Along the right side of a transformer's hinged hood, a part is needed that forms a groove over the sill's upright lip, to keep out rain and probing wires. Measured inward from the hood's side, the 2 mm lip stands at 10 to 12 mm with its top at z 124, above a step at z 100; a foam strip 16 wide and 10 thick, glued under this part, must be squeezed 2.5 by the lip. Measured forward from the tank, the groove runs from a frame at 35.5 to 420, where a barrier's ear fills z 112 to 124 over the last 2 mm. The hood swings up about a hinge 11 forward at z 770, and the part must clear the sill's front lip, whose inner face is at 436 and top at z 118. Outdoors; 1,000 a year.

Foam and lip fix the shelf: its underside lies at z 124 + 10 − 2.5 = 131.5. From there a flange turns down to z 102, which gives 22 mm of overlap behind the lip and stays 2 above the step's level. The groove is 22 mm wide, so the lip has 10 mm on each side for a welded hood that isn't perfectly square, and the foam fits.

One bend in 2 mm S235 makes both shelf and flange. It is laser cut, folded, welded into the hood and powder coated with it.

The flange's front end is tapered over 56 mm. As the hood opens, that end moves forward as well as up. A square end would have risen only about 10 mm, to z 112, on reaching the front lip, and would strike below its 118 top. The taper starts at z 125.5, which also leaves room for the barrier's ear. It costs overlap: along those 56 mm the 22 mm shrink to none just behind the ear, where only the foam stops a wire.

That misses the brief, and the flange's end must be recut. The swing needs far less than this taper: the front lip's top edge is √(425² + 652²) = 778.3 from the hinge, and a square end's corner √(409² + 668²) = 783.3. Notch the end 3 mm deep, up to z 125.5, for the ear, and slope the edge behind the notch from z 110 to z 102 at 20 mm from the end. The edge then stays within 774.9 of the hinge and passes the front lip by 3.4 mm. At least 14 mm of overlap remain from 1 mm behind the ear.

The part in CadQuery (millimetres):

```python
"""Side baffle right. With the hood's wall it makes the groove for the sill's lip; the taper clears the front lip as the hood swings.

x = 0 is the inner face of the hood's side, y = 0 the front end, 420 forward of the tank, and z = 0 the shelf's underside, at the brief's z 131.5; y runs back toward the tank.
"""

import cadquery as cq

SHEET = 2  # sill and hood
SILL_H = 100
SIDE_LIP_TOP = 124
HOOD_BACK = -16
GROOVE_W = 24
GROOVE_D = 17.5
FRAME_Y = HOOD_BACK - GROOVE_D
SILL_SEAL_GAP = 7.5
SHELF_Z = SIDE_LIP_TOP + SILL_SEAL_GAP
SHELF_Y = -420
SHELF_L = FRAME_Y - SHEET - SHELF_Y

leg, drop = -GROOVE_W + SHEET, SILL_H + SHEET - SHELF_Z

baffle = (
    cq.Workplane("XZ")
    .polyline([(0, 0), (leg, 0), (leg, drop), (-GROOVE_W, drop), (-GROOVE_W, SHEET), (0, SHEET)])
    .close()
    .extrude(-SHELF_L)
)

# the bend, with an inside radius of one sheet
baffle = baffle.edges(cq.selectors.NearestToPointSelector((leg, SHELF_L / 2, 0))).fillet(SHEET)
baffle = baffle.edges("|Y and <X and >Z").fillet(2 * SHEET)

taper = (
    cq.Workplane("YZ")
    .polyline([(0, -6), (0, drop), (56, drop)])
    .close()
    .extrude(-GROOVE_W)
)

result = baffle.cut(taper)
```
